- Upper half of the switch box on the end of a vehicle's steering handle; it holds two travel buttons under the driver's thumbs.
- Datum: the centre of the handle tube's end; x outward along the tube, y sideways, z up.
- Tube: 30 mm diameter, coming in from -x. The two halves hold onto it.
- Hand grips: an 18 mm tube crosses the handle at x = -14, z = -2, and carries all hand forces.
- Lower half: meets this one at z = 0. Two 3.5 x 16 mm tapping screws come up through it at x = -46, y = ±21, their heads seated at z = -6.
- Buttons: 16 mm necks, 14 mm deep, with nuts 19 mm across flats, at y = ±13, z = 13, facing +x.
- Knocks, indoor dust. 400 a year.

At 400 a year a mould for two small halves is hard to justify, and this shape has bores in three directions. Sintered PA12 makes it in one step without draft, and paint seals the surface.

The grips are fixed to the tube, so the box only clamps, covers and takes thumb pressure. Walls of 3 mm are enough. The box is 110 mm long and 58 mm wide, with 7 mm rounded edges for the hand.

A solid saddle, 12 mm long, bears on the tube and takes the screws in 2.7 mm pilot holes 14 mm deep. The joint face is cut back by 0.2 mm, so the halves close on the tube before they touch each other. The end wall round the tube is 6 mm thick and gives a second bearing.

The opening for the grip tube is 18.6 mm and so stays clear of it. Past the tube's end there are 39 mm of free length, which holds the buttons, their nuts and the wiring. Their holes are 16.2 mm.

CAD program (OpenSCAD, mm):

```openscad
// Head top. x = 0 lies on the tube's axis, 84 mm before the tube's end.

$fn = 96;

SIDES = [-1, 1];  // left, right
TILLER_D = 30;
TILLER_NECK = 84;
LOOP_D = 18;
LOOP_X = [-60, 70];
LOOP_Z = -2;
HEAD_X = [16, 126];
HEAD_HALF_W = 29;
HEAD_HALF_H = 30;
HEAD_WALL = 3;
HEAD_SCREWS = [[38, -21], [38, 21]];
BUTTON_Y = 13;
BUTTON_Z = 13;

HEAD_RADIUS = 7;
HEAD_CHAMFER = 1;
CAVITY_RADIUS = 4;
SADDLE_X = [HEAD_SCREWS[0][0] - 6, HEAD_SCREWS[0][0] + 6];
SPLIT_Z = 0.2;
eps = 0.01;

// Stands children on the YZ plane, extruded along x.
module along_x(start, end) {
    translate([start, 0, 0])
        rotate([90, 0, 90])
            linear_extrude(end - start)
                children();
}

module oblong(width, height, radius) {
    offset(r = radius)
        square([width - 2 * radius, height - 2 * radius], center = true);
}

// Rounded along x, with chamfered ends.
module head_body() {
    length = HEAD_X[1] - HEAD_X[0];
    translate([HEAD_X[0], 0, 0])
        rotate([90, 0, 90])
            hull()
                for (y = SIDES, z = SIDES)
                    translate([y * (HEAD_HALF_W - HEAD_RADIUS), z * (HEAD_HALF_H - HEAD_RADIUS), 0]) {
                        cylinder(r = HEAD_RADIUS - HEAD_CHAMFER, h = length);
                        translate([0, 0, HEAD_CHAMFER])
                            cylinder(r = HEAD_RADIUS, h = length - 2 * HEAD_CHAMFER);
                    }
}

module cavity(start, end) {
    along_x(start, end)
        oblong(2 * (HEAD_HALF_W - HEAD_WALL), 2 * (HEAD_HALF_H - HEAD_WALL), CAVITY_RADIUS);
}

// Half of the switch box that closes round the tube and the handle loops.
module head_half() {
    difference() {
        head_body();

        // the saddle stays between the two cavities
        cavity(HEAD_X[0] + 2 * HEAD_WALL, SADDLE_X[0]);
        cavity(SADDLE_X[1], HEAD_X[1] - HEAD_WALL);

        along_x(0, TILLER_NECK)
            circle(d = TILLER_D);

        translate([LOOP_X[1], 0, LOOP_Z])
            rotate([90, 0, 0])
                cylinder(d = LOOP_D + 0.6, h = 2 * (HEAD_HALF_W + eps), center = true);

        translate([HEAD_X[0] - 1, -HEAD_HALF_W - 1, -HEAD_HALF_H - 1])
            cube([HEAD_X[1] - HEAD_X[0] + 2, 2 * HEAD_HALF_W + 2, HEAD_HALF_H + 1 + SPLIT_Z]);
    }
}

difference() {
    head_half();

    along_x(HEAD_X[1] - HEAD_WALL - eps, HEAD_X[1] + eps)
        for (side = SIDES)
            translate([side * BUTTON_Y, BUTTON_Z])
                circle(d = 16.2);

    for (screw = HEAD_SCREWS)
        translate(screw)
            cylinder(d = 2.7, h = 14);
}
```
